Keep floor dust and hair out of the bearing of a robot vacuum cleaner's side brush.

- A steel spindle of 3.96 mm points down out of a sintered bush, 8 mm across. The bush ends flush with the foot of its gearbox, about 11 mm across.
- The brush's soft hub turns with the spindle. Its flat top, 11.6 mm across, is 1.5 mm below that foot.
- Speed 170 rpm. The drive has only 0.02 N m in normal running, so drag must stay low.
- The bush is soaked with oil, which must not be wiped away.
- The hub is pulled off and pushed on again by the customer.
- Two per robot, 200,000 a year.

Felt suits a slow spindle beside an oil-soaked bush: it stops fibres and dust, holds the oil it is given and drags lightly. A rubber lip would grip harder and want a smoother, truer shaft.

The ring is die cut from 2 mm sheet. In the 1.5 mm gap it is squeezed by a quarter, so it seals against the hub's top as well as round the spindle. The hole is 3.7 mm, 0.26 mm under the spindle, which keeps it closed as the felt wears.

Its outside is 10.4 mm. That covers the bush and still lies within the gearbox's foot, to which it is glued, and within the hub's flat top. It stays there when the customer pulls the hub off.

A dry ring would draw oil out of the bush that it lies against. So once the glue has set, the felt is wetted with the bush's own oil before the spindle goes in.

The part in build123d (millimetres):

```python
"""Felt seal."""

import math
from build123d import *

DRAFT = 0.6
SPINDLE_D = 4
FELT_T = 2
ADD = Mode.ADD
ASIDE = Mode.PRIVATE


def disc(r, x=0, y=0):
    with BuildSketch() as sketch:
        with Locations(Location((x, y, 0), (0, 0, 263))):
            Circle(r)
    return sketch.sketch


def rise(sketches, z0, z1, draft=DRAFT, mode=ADD, on=Plane.XY, rim=0):
    """Extrudes from z0 to z1 above the plane; the sides lean in by the draft on the way. rim: the radius round its far end."""
    start = on.offset(z0)
    neutral = Plane(start.origin, z_dir=on.z_dir * math.copysign(1, z1 - z0))
    solids = []
    for face in (f for s in (sketches if isinstance(sketches, list) else [sketches]) for f in s.faces()):
        solid = Solid.extrude(start.location * face, on.z_dir * (z1 - z0))
        sides = [f for f in solid.faces() if abs(f.normal_at().dot(on.z_dir)) < 0.5]
        solid = solid.draft(sides, neutral, draft) if draft else solid
        solids.append(solid.fillet(rim, solid.faces().sort_by(Axis(neutral.origin, neutral.z_dir))[-1].edges()) if rim else solid)
    if mode != ASIDE:
        add(solids, mode=mode)
    return solids


with BuildPart() as seal:
    rise(disc(5.2) - disc(SPINDLE_D / 2 - 0.15), 0, FELT_T, 0)

result = seal.part
```
